Requirements for the soft seat of a blower shaft's outer bearing:

- It fills a plastic cup: a hexagon with rounded corners, 14 mm deep and 36 mm across flats at its mouth, narrowing by 1° a side.
- It holds a 608 ball bearing, 22 mm outside and 7 mm wide, on the cup's axis. The bearing's outer face lies 5 mm from the cup's floor.
- The bearing's inner ring, up to 12.5 mm across, turns with the shaft, which ends 1 mm beyond the bearing. Neither may rub. The outer ring's edge begins at 18.4 mm diameter.
- It carries up to 20 N of weight and keeps motor hum out of the cup.
- The bearing must not creep round in it.
- Air with kitchen grease, from -25 to +45 °C, warmer near the motor.
- 100,000 a year, fitted by hand.

I choose NBR because it stands the grease, and compression mould it as one solid plug with a stepped hole.

The outside is a hexagon, 36.8 mm across flats at the mouth and tapered like the cup, so it is squeezed by 0.4 mm a side in the cup and can't turn. The bearing's seat is 21.2 mm, again 0.4 mm a side under size. This grip keeps the outer ring from creeping. At the flats that leaves 7 mm of rubber between bearing and cup, enough to give under the hum.

The seat is 9 mm deep for a 7 mm bearing, which sits 2 mm inside the mouth. It stops on a 5 mm thick rim with an 18.4 mm eye. The rim touches only the outer ring, and the inner ring and shaft end turn clear of it by 3 mm.

The mouth and the leading outer edge have 0.8 mm chamfers to start the bearing and the plug.

The model, in build123d:

```python
"""Bearing damper, built along the shaft's axis z, from the middle of the blower's wheel: the cup's mouth is at z = 55, its floor at z = 69."""

from build123d import *

TUBE = (-64, 23)
BEARING_D = 22
BEARING_W = 7
RACE_R = 9.2
SPRING_L = 7.5
BEARINGS = (TUBE[0] + SPRING_L, TUBE[1] - BEARING_W, -TUBE[0] - BEARING_W)
CUP_AF = 36
CUP = (55, 69)
SQUEEZE = 0.4


def level(z, side=1):
    """The level plane at z, facing up or down."""
    return Plane((0, 0, z), x_dir=(side, 0, 0), z_dir=(0, 0, side))


def turned(*points):
    """A section of (r, z) points, revolved about z."""
    with BuildPart() as body:
        with BuildSketch(Plane.XZ):
            Polygon(*points, align=None)
        revolve(axis=Axis.Z)
    return body.part


def sleeve(inner, outer, start, end):
    return turned((inner, start), (outer, start), (outer, end), (inner, end))


def hexagon(af, start, end, taper=1):
    """A hexagon with round corners that narrows from start to end."""
    with BuildPart() as body:
        with BuildSketch(level(start, 1 if end > start else -1)) as section:
            RegularPolygon(af / 2, 6, major_radius=False)
            fillet(section.vertices(), af / 10)
        extrude(amount=abs(end - start), taper=taper)
    return body.part


seat = sleeve(0, BEARING_D / 2 - SQUEEZE, CUP[0], BEARINGS[2] + BEARING_W)
eye = RACE_R

with BuildPart() as body:
    add(hexagon(CUP_AF + 2 * SQUEEZE, *CUP))
    add(seat, mode=Mode.SUBTRACT)
    add(sleeve(0, eye, *CUP), mode=Mode.SUBTRACT)
    mouth, *_, nose = body.faces().sort_by(Axis.Z)
    chamfer(mouth.inner_wires()[0].edges() + nose.outer_wire().edges(), 2 * SQUEEZE)

result = body.part
```
